Two ring magnets hold a levitated pump shaft along its axis, one pulling up and one down. This part sits on the shaft's lower end and is what they pull.

- Datum: upper magnet's pole face; the lower one faces it 5.8 mm below. Keep 0.4 mm free at each
- Each magnet has poles at 21 to 31 mm and 50 to 59 mm diameter, with its coil between
- Fixed ring around the part: 59 mm bore
- Shaft tail 10.01 mm in diameter, ending 3.4 mm below the datum
- Stop: a shim 18 mm across, 10.3 mm above the datum. An M6 screw clamps from below
- Pull up to 240 N (0.82 T over 900 mm²), at 50,000 rpm
- Takes M3 balancing screws; comes off after balancing and returns
- Nitrogen with traces of etch gas, 120 °C
- 1,200 a year

The part has to carry magnetic flux and survive 50,000 rpm, so it is 42CrMo4, turned, ground and nickel plated.

The disc is 56 mm across. That covers 3 mm of the outer pole's width and leaves 1.5 mm to the fixed ring. It is 5 mm thick, which fills the space between the gaps. Flux from the inner pole then crosses it at about 0.82 × 408/487 = 0.7 T, far from saturation.

An 18 mm hub rises through the upper magnet's 21 mm bore to the shim, 15.7 mm from the underside, and gives the bore a long hold on the tail.

Spin stress at the bore is about 7,850 × 5,236² × 3.3 × 0.028² / 4 = 139 MPa. It opens the 10 mm bore by 139/210,000 × 10 = 0.007 mm, less than the 0.01 mm press fit.

Eight M3 holes take balancing screws and a puller. Their 40 mm circle faces the coils, so the poles see unbroken steel.

The model, in CadQuery:

```python
"""Thrust disc. z = 0 is its underside, 5.4 mm below the upper magnet's pole face; z points up."""

import cadquery as cq

COVER_T = 10
CAVITY_H = 46
COLUMN_FOOT = 9
COLUMN_Z = COVER_T + CAVITY_H - COLUMN_FOOT
CARRIER_T = 10
CARRIER_Z = COLUMN_Z - CARRIER_T
END_PLAY = 0.2
TAIL_D = 10
SHIM_T = 0.5
DISC_D, DISC_T, DISC_HUB, AXIAL_GAP, DISC_HOLES = 56, 5, 18, 0.4, (40, 8, 0)
POT_H = 11
PILOT_H = 1.5
BEARING_Z = CARRIER_Z + PILOT_H
UPPER_POLE_Z = BEARING_Z - POT_H
DISC_Z = UPPER_POLE_Z - AXIAL_GAP - DISC_T
SHIM_Z = BEARING_Z - END_PLAY - SHIM_T

top = SHIM_Z - DISC_Z
disc = (
    cq.Workplane("XZ")
    .polyline([
        (TAIL_D / 2, 0),
        (DISC_D / 2, 0),
        (DISC_D / 2, DISC_T),
        (DISC_HUB / 2 + 1, DISC_T),
        (DISC_HUB / 2, DISC_T + 1),
        (DISC_HUB / 2, top),
        (TAIL_D / 2 + 0.4, top),
        (TAIL_D / 2, top - 0.4),
    ])
    .close()
    .revolve(360, (0, 0, 0), (0, 1, 0))
)

# M3, the lower balancing plane; they also take a puller
holes_d, count, start = DISC_HOLES
disc = (
    disc.faces("<Z")
    .workplane(origin=(0, 0, 0))
    .polarArray(holes_d / 2, start, 360, count)
    .hole(3)
)

result = disc
```
